Two of these posts carry the folding pull handle of a plug-in power supply, so 40,000 are needed a year. Each stands on the front of a 1 mm steel panel, where an M3 screw from behind reaches 5 mm past the panel's front face. It holds one leg of a 4 mm round rod on a 1.5 mm spring pin, 8.6 mm in front of that face; the rod runs 2 mm past the pin, its end chamfered 0.5 mm, and the pin turns with it. The leg hangs straight down in service, swings up until it points straight out, and must stop there. A hard pull puts 100 N on each post along its axis, and nothing may stand more than 19 mm in front of the panel.

The post is a small round part with a thread, a cross hole and a slot, so I turn it from 7 mm free-cutting brass bar, then drill, mill and nickel-plate it.

The slot is 4.2 mm wide for the 4 mm rod and opens downward and to the end. On the upper side a bridge of metal remains at the outer end, and the leg meets it about a degree past straight out. A 4.2 mm cross bore gives the rod's tail room above the pin.

The tail's chamfered corner sweeps a radius of 2.5 mm, so the slot's floor lies 2.7 mm behind the pin. That leaves 5.9 mm for the thread, and the screw's tip stays 0.9 mm short of the floor.

Beside the pin hole the two cheeks keep about 6.8 mm² together: 100 / 6.8 = 15 MPa, little for brass. The post ends 13.5 mm from the panel.

CAD program (FreeCAD, mm):

```python
"""Handle post. Stands on z = 0; the slot opens toward -x and to the end."""

import FreeCAD as App
import Part
from FreeCAD import Vector

M3 = 3
POST_D = 7
POST_L = 13.5
PIVOT, POST_BORE = 8.6, 4.2
POST_FLOOR, POST_SLOT_TOP, POST_SLOT_R, POST_CHAMFER = PIVOT - 2.7, 1.6, 1.6, 0.4
PIN_D = 1.5

post = Part.makeCylinder(POST_D / 2, POST_L)
rims = [e for e in post.Edges if isinstance(e.Curve, Part.Circle)]
post = post.makeChamfer(POST_CHAMFER, rims)
post = post.cut(Part.makeCylinder(M3 / 2, POST_L))
post = post.cut(
    Part.makeCylinder(POST_BORE / 2, POST_L - POST_FLOOR, Vector(0, 0, POST_FLOOR))
)

slot = Part.makeBox(
    POST_D,
    POST_BORE,
    POST_L,
    Vector(POST_SLOT_TOP - POST_D, -POST_BORE / 2, POST_FLOOR),
)
long_edges = [
    e for e in slot.Edges if abs(e.tangentAt(e.FirstParameter).x) > 0.99
]
slot = slot.makeFillet(POST_SLOT_R, long_edges)

pivot_start = Vector(POST_SLOT_TOP, 0, PIVOT)
pivot_bore = Part.makeCylinder(POST_BORE / 2, POST_D, pivot_start, Vector(1, 0, 0))
# Turn the seam to the side, clear of the counterbore
pivot_bore.rotate(pivot_start, Vector(1, 0, 0), 90)

pin_hole = Part.makeCylinder(
    PIN_D / 2, 2 * POST_D, Vector(0, -POST_D, PIVOT), Vector(0, 1, 0)
)

result = post.cut(slot).cut(pivot_bore).cut(pin_hole).removeSplitter()
Part.show(result)
```
